The fixed body of a steering joint for a robot's drive wheel hangs under a deck and holds the bearing and the gear. Heights count down from its joint with the cap above. A crossed roller bearing, 95 mm outside, lies from 15 to 30 mm, and a seal ring of the same diameter clamps it from below with seven M4 screws and a 4 mm dowel on an 83 mm circle, all 45° apart, the dowel at 22.5°. A fixed gear ring, 70 x 6 mm, lies flush with the joint, with twelve M3 screws on 62 mm; a 52 mm cup turns inside it. The 130 mm cap has a 78 mm recess and passes six M5 deck screws on 118 mm (0, 72, 108, 180, 252, 288°), four M3 on 114 mm (30, 150, 210, 330°) and a 4 mm dowel at 50° on 114 mm. Loads: 1.4 kN upward, 75 N m tipping, 36 N m about the axis. Wash water. 800 a year.

Bearing and gear must share one axis, so this is a turned part, in aluminium 6061. The bearing's seat and the outside of the neck are cut in one chucking. Soft jaws bored to the neck then hold the part true while the gear's seat and the spigot are cut.

The neck is 102 mm across, which leaves 3.5 mm of wall round the bearing. The bearing sits against a shoulder, and its bore runs 2 mm past it to centre the seal ring. The M4 threads are blind, so water can't follow them upward.

The flange is 130 mm wide and 8 mm thick, enough thread for the M5 screws. They are unevenly spaced, and the squared cosines of their angles add up to 2.38, so at 75 N m the one at 0 or 180° gains up to 75 / (2.38 × 0.059) = 530 N. A 3 mm spigot centres the cap.

Two O-rings keep water out of the joint with the cap: one in a step on the flange's rim, and one in a face groove of 87 to 92.4 mm diameter, inside the circles of the deck and cap screws. The seal ring's joint has no O-ring, so liquid flange sealant goes on the ring's top face and round the 2 mm that enter the bore.

The part in CadQuery (millimetres):

```python
"""Steering housing, drawn about the steering axis. z is the height over the floor, upward; the joint with the cap is at z = 185."""

import math
import cadquery as cq

SLIP = 0.02
FLANGE_R = 65
NECK_R = 51
NECK_Z = 153
FLANGE_Z = 177
SEAM_Z = 185
SLEW_R = 47.5
SLEW_TOP = 170
SLEW_OUTER_PCD = 83
SPLINE_Z = 179
SPLINE_R = 35
SPLINE_PCD = 62
SPIGOT_R = 39
SPIGOT_GROOVE = (43.5, 46.2, 1.5)  # O-ring 87 x 2, inside the deck and cap screws: radii and depth
MOUNT_PCD, MOUNT_ANGLES, CAP_PCD, CAP_ANGLES = 118, (0, 72, 108, 180, 252, 288), 114, (30, 150, 210, 330)
MODULE_DOWEL_ANGLE, MODULE_DOWEL_DEPTH = 50, 5  # this dowel lets housing and cap go under the deck one way only
PITCH = {4: 0.7}


def polar(r, angle):
    return r * math.cos(math.radians(angle)), r * math.sin(math.radians(angle))


def circle(pcd, angles, start=0):
    """Points on a bolt circle: a count evenly spaced from start, or a list of angles."""
    angles = [start + 360 * k / angles for k in range(angles)] if isinstance(angles, int) else angles
    return [polar(pcd / 2, a) for a in angles]


def drill(points, z, d, depth):
    """Cylinders to cut at the points, from height z; a positive depth goes up, a negative one down."""
    return cq.Workplane("XY", origin=(0, 0, z)).pushPoints(points).circle(d / 2).extrude(depth)


SLEW_HOLES = circle(SLEW_OUTER_PCD, 8, 22.5)  # one takes a dowel, so that the seal ring goes on one way only
MODULE_DOWEL = circle(CAP_PCD, [MODULE_DOWEL_ANGLE])

housing = (
    cq.Workplane("XZ")
    .moveTo(SLEW_R + 0.5, NECK_Z)
    .lineTo(NECK_R - 1, NECK_Z)
    .lineTo(NECK_R, NECK_Z + 1)
    .lineTo(NECK_R, FLANGE_Z - 1.5)
    .tangentArcPoint((1.5, 1.5))
    .lineTo(FLANGE_R - 0.5, FLANGE_Z)
    .lineTo(FLANGE_R, FLANGE_Z + 0.5)
    .lineTo(FLANGE_R, SEAM_Z - 1.6 - 0.2)
    .lineTo(FLANGE_R - 0.2, SEAM_Z - 1.6)
    .lineTo(FLANGE_R - 2, SEAM_Z - 1.6)
    .lineTo(FLANGE_R - 2, SEAM_Z - 0.2)
    .lineTo(FLANGE_R - 2 - 0.2, SEAM_Z)
    .lineTo(SPIGOT_R - SLIP, SEAM_Z)
    .lineTo(SPIGOT_R - SLIP, SEAM_Z + 3 - 0.5)
    .lineTo(SPIGOT_R - SLIP - 0.5, SEAM_Z + 3)
    .lineTo(SPLINE_R + 0.5, SEAM_Z + 3)
    .lineTo(SPLINE_R, SEAM_Z + 3 - 0.5)
    .lineTo(SPLINE_R, SPLINE_Z)
    .lineTo(28 + 0.3, SPLINE_Z)
    .lineTo(28, SPLINE_Z - 0.3)
    .lineTo(28, SLEW_TOP + 0.5 + 0.3)
    .lineTo(28 + 0.3, SLEW_TOP + 0.5)
    .lineTo(36, SLEW_TOP + 0.5)
    .lineTo(36, SLEW_TOP)
    .lineTo(SLEW_R, SLEW_TOP)
    .lineTo(SLEW_R, NECK_Z + 0.5)
    .close()
    .revolve(360, (0, 0), (0, 1))
)

inner, outer, depth = SPIGOT_GROOVE
housing = housing.cut(cq.Workplane("XY", origin=(0, 0, SEAM_Z)).circle(outer).circle(inner).extrude(-depth))

# bearing screws
housing = housing.cut(drill(SLEW_HOLES[1:], SLEW_TOP, 4 - PITCH[4], 9.8 + 2 * PITCH[4]))
housing = housing.cut(drill(SLEW_HOLES[1:], SLEW_TOP, 4, 9.8))

# seal ring dowel
housing = housing.cut(drill(SLEW_HOLES[:1], SLEW_TOP, 4.02, 6))
housing = housing.cut(drill(SLEW_HOLES[:1], SLEW_TOP, 4.02 - 0.2, 6 + 0.5))

# circular spline screws, mounting screws, cap screws
housing = housing.cut(drill(circle(SPLINE_PCD, 12), SPLINE_Z, 3, -8.5))
housing = housing.cut(drill(circle(MOUNT_PCD, MOUNT_ANGLES), SEAM_Z, 5, FLANGE_Z - SEAM_Z))
housing = housing.cut(drill(circle(CAP_PCD, CAP_ANGLES), SEAM_Z, 3, FLANGE_Z - SEAM_Z))

# module dowel
housing = housing.cut(drill(MODULE_DOWEL, SEAM_Z, 3.98, -(MODULE_DOWEL_DEPTH + 0.3)))
housing = housing.cut(drill(MODULE_DOWEL, SEAM_Z, 3.98 - 0.2, -(MODULE_DOWEL_DEPTH + 0.3 + 0.5)))

result = housing
```
